In a small brushless motor the magnets turn outside the coils. Design the ring that carries them and closes their magnetic circuit. Heights are from the motor's mounting face.

- The bell above has a 25.96 mm spigot between 11.3 and 14.5 mm, slotted up to 12.8 mm to take the magnets' ends, and a shoulder 28 mm across at 14.5 mm. The ring is bonded there.
- 14 magnets of alternating polarity, 4.5 mm wide, 7 mm long and 0.41 g each, are bonded inside from 5.8 to 12.8 mm. Their outer radius is 12.98 mm.
- Fixed parts below reach up to 3.5 mm; a guard stands at radius 14.9 mm.
- Up to 43,300 rpm: 2,580 rpm/V without load, on a full pack of 16.8 V.
- Room for a little balancing putty at the open end.
- Damp air.
- Quantity: 6,000 a year.

Steel is needed to carry the flux from each magnet to its neighbours. Half a magnet's width, 2.25 mm at about 0.8 T, passes through the wall. With 1 mm of steel that is 1.8 T, close to what steel carries, so the wall should not be thinner. The bore is 26 mm and the outside 28 mm, flush with the bell and 0.9 mm clear of the guard.

Strength is no problem. At 43,300 rpm each magnet pulls outward with about 100 N. Together with the ring's own weight that makes some 60 MPa around the wall.

The ring is 9.7 mm long. It covers the spigot and ends 1 mm below the magnets, where the putty goes, still 1.3 mm above the fixed parts.

I turn it from free-cutting steel tube, with outside, bore and seating face in one chucking so that it runs true. Black paint keeps rust off the outside; the bore stays bare for the adhesive. Once the magnets are in, a film of the same adhesive covers the steel between and below them, which would otherwise rust.

CAD program (OpenSCAD, mm):

```openscad
// Rotor ring.

$fn = 96;

ring_d = 28;
ring_bore = 26;
ring_z = 4.8;
ring_top = 14.5;

lead = 0.3; // chamfers on the bore's upper edge and the outside's lower edge

r = ring_d / 2;
bore = ring_bore / 2;

rotate_extrude()
    polygon([
        [bore, ring_z],
        [r - lead, ring_z],
        [r, ring_z + lead],
        [r, ring_top],
        [bore + lead, ring_top],
        [bore, ring_top - lead]
    ]);
```
